We need the elbow housing of a welding robot, 600 a year, in mm from the elbow axis (y). Its reducer seats at y = −18 (124 pilot, sixteen M6 on 138), its motor at y = 26 (70 pilot, four M6 on 90), with oil between. The forearm rolls about an x axis at z = 200: its reducer seats at x = 194 (92 pilot, twelve M5 and a 4 mm pin on 76), inside a loose 100 mm stop ring, 5 thick, that swings 24° each way, and around a 53 mm torch tube; a sheet drum of 180 bore covers x = 80 to 220 and holds a rolling cable loop. It also carries a hose bracket at y = −45, a guard plate, a zeroing cartridge at (0, −10, −82), and meets a sleeved stop pin at radius 100. Loads are 500 N m about the elbow and 200 N m of bending at x = 194; outside there is spatter.

This piece is swung by the shoulder, so it is cast in A356 aluminium. Sand suits its two crossing rooms, one core for the gears and one for the drum.

The elbow cup is 162 mm across, which leaves at least 8.5 mm of metal outside the M6 threads. A hollow neck leads up to the drum. There the room is 140 mm across and the wall about 15 mm, because the forearm's whole moment passes from drum to neck.

In front, the housing narrows to a spool about 106 mm across, which leaves 37 mm to the drum for the cable loop. Its 7 mm wall sees 200,000 × 53 / 2.68 million mm⁴ = 4 MPa. The M5 screws go in from behind, through the open drum room.

A window in the spool's end collar lets the stop ring swing and then catches it. One lug beside the neck both meets the stop pin and carries the hose bracket.

The part in CadQuery (millimetres):

```python
"""Arm housing."""

import math
import cadquery as cq

X, Y, Z = cq.Vector(1, 0, 0), cq.Vector(0, 1, 0), cq.Vector(0, 0, 1)
COARSE = {3: 0.5, 4: 0.7, 5: 0.8, 6: 1, 8: 1.25, 10: 1.5, 16: 2}
CLEAR = {3: 3.4, 4: 4.5, 5: 5.5, 6: 6.6, 8: 9, 10: 11, 16: 18}


def polar(radius, angle):
    return radius * math.cos(math.radians(angle)), radius * math.sin(math.radians(angle))


def facing(origin, out, across=None):
    """The plane at origin whose normal is out."""
    out = cq.Vector(out)
    if across is None:
        across = Y if abs(out.x) > 0.999 else (X - out * out.x).normalized()
    return cq.Plane(origin, across, out)


def offset(plane, by):
    """The plane moved along its normal."""
    return cq.Plane(plane.origin + plane.zDir * by, plane.xDir, plane.zDir)


def side(y):
    """The plane of (x, z) at that y; its normal is -y."""
    return cq.Plane((0, y, 0), X, -Y)


def on(plane, spots):
    return [plane.toWorldCoords(tuple(p)) for p in spots]


def ring(plane, radius, count, start=0):
    return on(plane, [polar(radius, start + k * 360 / count) for k in range(count)])


def box(u0, u1, v0, v1, radius=0):
    return [(u0, v0, radius), (u1, v0, radius), (u1, v1, radius), (u0, v1, radius)]


ELBOW_RISE = 200
ABOUT_Y = facing((0, 0, 0), Y)
A4_AXIS = cq.Plane((0, 0, ELBOW_RISE), Y, X)
DRAFT = 1.5
GAUGE_THREAD = 10
GAUGE_PITCH = 1
NOTCH_DEPTH = 1.5
GAUGE_WELL = 22
SMALL_DOWEL = 4  # clocks the link on its reducer, and stands in both by its own diameter

SERVO_PILOT, SERVO_CIRCLE = 70, 90
A3_HUB_Y = -51
LONG_GAUGE = 41
A3_GAUGE_R = 82
A3_CASE_Y, A3_EAR_Y, A3_MOTOR_Y, BRACKET_Y = -18, 12, 26, -45
ELBOW_CUP = [(0, A3_CASE_Y), (80.5, A3_CASE_Y), (81, 0), (79.6, 52, 5), (70, 52, 3), (68, A3_MOTOR_Y + 3, 4), (0, A3_MOTOR_Y + 3)]
NECK = [(40, -52, 64, -15, 44, 3.5), (70, -22, 74, -16, 46, 3.5), (100, 6, 78, -23, 48, 3.5), (125, 26, 78, -40, 52, 3.5), (150, 45, 77, -58, 60, 3.5)]
DRUM_START = 80
DRUM_R = 90
STEP_X = 100
A4_OUTPUT_X = 194
DRUM_BACK = (34, 70)  # x of the slanted rear face, at its bottom and top
COLLAR_R, COLLAR_X, STOP_RING_X, STOP_RING_T = 55, 170, A4_OUTPUT_X + 3, 5
SPOOL_END = STOP_RING_X + STOP_RING_T
A4_BLOCK_ANGLE = 30
SHOE_ANGLE = 25
RING_SWING = 24
DRUM_SPOOL = [(0, 10), (82, 10), (88, DRUM_START - 4), (DRUM_R - 0.1, DRUM_START - 2), (DRUM_R - 0.1, STEP_X), (54, STEP_X + 3, 6), (53, COLLAR_X - 2), (COLLAR_R, COLLAR_X),
              (COLLAR_R, SPOOL_END), (0, SPOOL_END)]
DRUM_ROOM_R = 70  # the wall round it carries the forearm's moment into the neck
DRUM_ROOM = [(0, -10), (DRUM_ROOM_R, -10), (DRUM_ROOM_R, STEP_X - 9, 5), (47, STEP_X - 6, 12), (46, A4_OUTPUT_X - 15), (24, A4_OUTPUT_X - 15), (24, 235), (0, 235)]
STOP_BOSS = [(*polar(r, a), 5) for r, a in ((78, 13), (106, 11), (119, 30), (112, 50), (78, 47))]
GUARD = facing((polar(86, -26)[0], 0, polar(86, -26)[1]), (polar(1, -26)[0], 0, polar(1, -26)[1]), Y)
GUARD_PAD = (-16, 42)
A3_MOTOR = facing((0, A3_MOTOR_Y, 0), -Y, Z)
STOP_RING_PLANE = facing((STOP_RING_X, 0, ELBOW_RISE), X, (0, *polar(-1, A4_BLOCK_ANGLE)))
GUIDE_TUBE = 53
GUIDE_X = A4_OUTPUT_X - 12
DRUM_SCREW_X = 92
DRUM_SCREW_ANGLES = [middle + way * 4.5 for middle in (180, 0) for way in (-1, 1)]  # a pair at each end of each shell
POST_R = 79
LOOP_ENTRY = 22
LOOP_FIXED = 60
A3_EAR, A3_WELL_RIB = box(-16, 40, -98, -60, 8), [(-20, -74), (20, -74), (11, -64, 6), (-11, -64, 6)]  # the rib backs the cup's wall where the well runs down it
ARM_EARTH = on(side(42), [polar(100, 30)])
GLAND_DEPTH = 1.1  # for an O-ring of 1.5 mm cord: squeezed 27%, filled to 80%


def outline(corners, plane):
    """A closed wire through corners (u, v) or (u, v, radius)."""
    points, ends = [cq.Vector(c[0], c[1]) for c in corners], []
    for k, (corner, p) in enumerate(zip(corners, points)):
        radius = corner[2] if len(corner) > 2 else 0
        if radius:
            a, b = (points[k - 1] - p).normalized(), (points[(k + 1) % len(points)] - p).normalized()
            half = math.acos(a.dot(b)) / 2
            ends.append((p + a * (radius / math.tan(half)), p + (a + b).normalized() * (radius / math.sin(half) - radius), p + b * (radius / math.tan(half))))
        else:
            ends.append((p,))
    start = ends[-1][-1]
    wire = cq.Workplane(plane).moveTo(start.x, start.y)
    for end in ends:
        wire = wire.lineTo(end[0].x, end[0].y)
        if len(end) > 1:
            wire = wire.threePointArc(end[1], end[2])
    return wire.close()


def inset(corners, by):
    """Anticlockwise corners, moved inward."""
    points, out = [cq.Vector(c[0], c[1]) for c in corners], []
    for k, (corner, p) in enumerate(zip(corners, points)):
        a, b = (p - points[k - 1]).normalized(), (points[(k + 1) % len(points)] - p).normalized()
        q = p + Z.cross(a + b) * (by / (1 + a.dot(b)))
        radius = corner[2] if len(corner) > 2 else 0
        out.append((q.x, q.y, radius and max(radius - by * math.copysign(1, a.cross(b).z), 1)))
    return out


def lean(height, angle=DRAFT):
    return abs(height) * math.tan(math.radians(angle))


def turn(profile, axis):
    """Revolves a half section (radius, height) about the normal of axis."""
    return outline(profile, cq.Plane(axis.origin, axis.xDir, -axis.yDir)).revolve(360, (0, 0), (0, 1))


def frustum(lower, upper, plane, height):
    """From one outline straight to another."""
    wires = [outline(lower, plane).val(), outline(upper, offset(plane, height)).val()]
    return cq.Workplane(obj=cq.Solid.makeLoft(wires, True))


def drafted(corners, plane, height):
    return frustum(corners, inset(corners, lean(height)), plane, height)


def boss(top, out, d, length):
    """A round boss that widens from its face."""
    return turn([(0, 0), (0, -length), (d / 2 + lean(length, 2), -length), (d / 2, 0)], facing(top, out))


def drill(mouths, out, d, depth, pitch=0, blind=False, spot=None):
    """The tool for like holes: their mouths, the way out of the metal, size and depth. spot is a counterbore over the mouth, (diameter, height)."""
    r, core = d / 2, (d - pitch) / 2
    drilled = depth + 3 * pitch * blind
    mouth = [(0, spot[1]), (spot[0] / 2, spot[1]), (spot[0] / 2, 0), (r, 0)] if spot else [(0, 0.5), (r, 0.5)]
    run_out = [(core, -depth), (core, -drilled)] if pitch else []
    end = [(r, -depth), *run_out, (0, -drilled - 0.6 * core)] if blind else [(r, -depth - 0.5), (0, -depth - 0.5)]
    return cq.Compound.makeCompound([turn(mouth + end, facing(p, out)).solids().val() for p in mouths])


def tapped(mouths, out, d, depth, blind=True, pitch=None, spot=None):
    return drill(mouths, out, d, depth, pitch or COARSE[d], blind, spot)


def sink(mouth, out, d, depth, lead=0.5):
    """The tool for a machined bore: the middle of its mouth, the way out of the metal, size, depth and lead-in."""
    r = d / 2
    rim = [(r + lead + 0.5, 0.5), (r, -lead)] if lead else [(r, 0.5)]
    return turn([(0, 0.5), *rim, (r, -depth), (0, -depth)], facing(mouth, out))


def sector(radius, half):
    """A fan about +x that covers that radius."""
    return [(0, 0), *(polar(1.2 * radius, a) for a in (-half, 0, half))]


def section(x, y0, y1, z0, z1, n, slope):
    """The outline across X at x: y0 to y1 wide on the parting. n: 2 an ellipse, 3 full, 6 nearly square. Both halves lean in by slope, the draft."""
    y, half, edges = (y0 + y1) / 2, (y1 - y0) / 2, []
    for high in (z1, z0):
        slant = min(slope * abs(high), 0.6 * half)
        turns = [k * math.pi / 400 for k in range(401)]
        rise = [abs(math.sin(t)) ** (2 / n) if 0 < k < 400 else 0 for k, t in enumerate(turns)]
        fine = [cq.Vector(x, y + (half - slant * r) * math.copysign(abs(math.cos(t)) ** (2 / n), math.cos(t)), high * r) for t, r in zip(turns, rise)]
        run = [0]
        for a, b in zip(fine, fine[1:]):
            run.append(run[-1] + (b - a).Length)
        points, i = [fine[0]], 0
        for k in range(1, 16):
            s = run[-1] * k / 16
            while run[i + 1] <= s:
                i += 1
            points.append(fine[i] + (fine[i + 1] - fine[i]) * ((s - run[i]) / (run[i + 1] - run[i])))
        points.append(fine[-1])
        ways = [cq.Vector(0, -slant, way * high).normalized() * (run[-1] / 16) for way in (1, -1)]
        edges.append(cq.Edge.makeSpline(points, tangents=ways, parameters=[float(k) for k in range(17)], scale=False))
    return cq.Wire.assembleEdges(edges)


def even(rows, count):
    """Rows at even steps, on curves that pass through the given ones and never overshoot them."""
    gaps = [math.hypot(b[0] - a[0], max(abs(v - u) for u, v in zip(a[1:5], b[1:5]))) for a, b in zip(rows, rows[1:])]
    rates = [[(v - u) / h for u, v in zip(a, b)] for a, b, h in zip(rows, rows[1:], gaps)]
    slopes = [rates[0], *([2 * p * q / (p + q) if p * q > 0 else 0 for p, q in zip(a, b)] for a, b in zip(rates, rates[1:])), rates[-1]]
    out = []
    for i in range(count):
        s, k = i * sum(gaps) / (count - 1), 0
        while k < len(gaps) - 1 and s > gaps[k]:
            s, k = s - gaps[k], k + 1
        t, h = s / gaps[k], gaps[k]
        out.append([(1 + 2 * t) * (1 - t) ** 2 * a + t * (1 - t) ** 2 * h * p + t * t * (3 - 2 * t) * b + t * t * (t - 1) * h * q
                    for a, b, p, q in zip(rows[k], rows[k + 1], slopes[k], slopes[k + 1])])
    return out


def sculpted(rows, at, count=20):
    """A smooth solid through rows (x, y0, y1, z0, z1, n) in the plane at."""
    place = cq.Location(at)
    return cq.Workplane(obj=cq.Solid.makeLoft([section(*r, lean(1)).moved(place) for r in even(rows, count)]))


UPRIGHT = cq.Plane((0, 0, 0), Z, Y)  # rows rise along z and part on y = 0


def arm_body():
    low, high = ELBOW_RISE - 100, ELBOW_RISE + 100
    body = turn(DRUM_SPOOL, A4_AXIS)
    back = [(0, low), (DRUM_BACK[0], low), (DRUM_BACK[1], high), (0, high)]
    for way in (-100, 100):
        body = body.cut(frustum(back, inset(back, -lean(way)), side(0), way))
    body = body.union(sculpted(NECK, UPRIGHT, count=10))
    for way in GUARD_PAD:
        body = body.union(frustum(box(-38, 72, -28, 0), box(-37, 71, -27, 0), cq.Plane(GUARD.origin, GUARD.yDir, Y), way))
    for way in (-A3_CASE_Y, -A3_EAR_Y):
        body = body.union(drafted(A3_EAR, side(0), way))
    body = (
        body.cut(turn(box(0, 70, A3_MOTOR_Y, 70), ABOUT_Y))
        .union(turn(ELBOW_CUP, ABOUT_Y))
        .union(boss(ARM_EARTH[0] + Y * 2, Y, 14, 6))
        .union(drafted(A3_WELL_RIB, side(A3_MOTOR_Y), -25))
    )
    for way in (-BRACKET_Y, -40):
        body = body.union(drafted(STOP_BOSS, side(0), way))
    return body.cut(turn([(0, A3_CASE_Y), (77, A3_CASE_Y), (78, -60), (0, -60)], ABOUT_Y))


def arm_cores():
    drum_room = turn(DRUM_ROOM, A4_AXIS).union(frustum(box(8, 62, -6, 36, 12), box(49, 70, -36, 40, 10), cq.Plane((0, 0, 82), X, Z), 62))
    gear_room = turn([(0, -70), (57, -70), (59, 0), (58.5, 12, 3), (22, 12), (21, 70), (0, 70)], ABOUT_Y)
    return drum_room, gear_room


ARM_SEATS = [
    sink((0, A3_CASE_Y, 0), -Y, 124, 26, 1),
    sink((0, A3_MOTOR_Y + 3, 0), Y, 124, 3, 0),
    sink((0, A3_MOTOR_Y, 0), Y, SERVO_PILOT + 4, GLAND_DEPTH, 0),
    sink((0, A3_MOTOR_Y - GLAND_DEPTH, 0), Y, SERVO_PILOT, 4 - GLAND_DEPTH, 0.3),
    sink((SPOOL_END, 0, ELBOW_RISE), X, 100.6, STOP_RING_T, 0),
    sink((STOP_RING_X, 0, ELBOW_RISE), X, 92, 3),
    sink((A4_OUTPUT_X, 0, ELBOW_RISE), X, GUIDE_TUBE + 0.1, 12),
    sink((A4_OUTPUT_X - 15, 0, ELBOW_RISE), -X, 88, 3, 0),
]

A3_CASE_THREADS = tapped(ring(side(A3_CASE_Y), 69, 16, 11.25), -Y, 6, 14)
A3_MOTOR_THREADS = tapped(ring(A3_MOTOR, SERVO_CIRCLE / 2, 4, 45), Y, 6, 15, blind=False)
A4_OUTPUT_BOLTS = drill(ring(offset(A4_AXIS, A4_OUTPUT_X - 12), 38, 12, 15), -X, CLEAR[5], 12)
BRACKET_THREADS = tapped(on(side(BRACKET_Y), [polar(92, 21), polar(92, 39), polar(108, 30)]), -Y, 6, 15)
GUARD_THREADS = tapped(on(GUARD, [(28, -22), (28, 52)]), GUARD.zDir, 6, 12)
ENTRY_POST, FIXED_POST = [tapped(ring(offset(A4_AXIS, STEP_X), POST_R, 1, angle), X, 5, 9, spot=(12, 3)) for angle in (LOOP_ENTRY, LOOP_FIXED)]
A3_GAUGE = tapped(ring(side(A3_HUB_Y + LONG_GAUGE), A3_GAUGE_R, 1, -90), Y, GAUGE_THREAD, 8, blind=False, pitch=GAUGE_PITCH, spot=(GAUGE_WELL, 63))
EARTH_THREAD = tapped(ARM_EARTH, Y, 5, 10, spot=(18, 3))
A4_DOWEL = drill(ring(offset(A4_AXIS, A4_OUTPUT_X), 38, 1, 90), X, SMALL_DOWEL, SMALL_DOWEL + 1, blind=True)
A3_FILLERS = tapped([(0, A3_MOTOR_Y, z) for z in (-51, 51)], Y, 10, 15, blind=False, pitch=1)
GUIDE_GRUB = tapped([(GUIDE_X + 6, 38, ELBOW_RISE)], Y, 5, 15, blind=False, spot=(6, 17))
DRUM_THREADS = [tapped(ring(offset(A4_AXIS, DRUM_SCREW_X), DRUM_R - 0.1, 1, angle), (0, *polar(1, angle)), 4, 7) for angle in DRUM_SCREW_ANGLES]
ARM_HOLES = [A3_CASE_THREADS, A3_MOTOR_THREADS, A4_OUTPUT_BOLTS, BRACKET_THREADS, GUARD_THREADS, ENTRY_POST, FIXED_POST, A3_GAUGE, EARTH_THREAD, A4_DOWEL, A3_FILLERS,
             GUIDE_GRUB, *DRUM_THREADS]

# a 90 degree V groove along the collar
A4_NOTCH = cq.Plane(ring(offset(A4_AXIS, COLLAR_X - 3), COLLAR_R, 1, A4_BLOCK_ANGLE)[0], -STOP_RING_PLANE.xDir, X)
NOTCH = [(-NOTCH_DEPTH, 0), (0.5, -NOTCH_DEPTH - 0.5), (0.5, NOTCH_DEPTH + 0.5)]

housing = arm_body()
for tool in (*arm_cores(), *ARM_SEATS, *ARM_HOLES):
    housing = housing.cut(tool)
housing = housing.cut(outline(sector(COLLAR_R, SHOE_ANGLE + RING_SWING), STOP_RING_PLANE).extrude(STOP_RING_T))
housing = housing.cut(outline(NOTCH, A4_NOTCH).extrude(SPOOL_END - COLLAR_X + 4))

result = housing
```
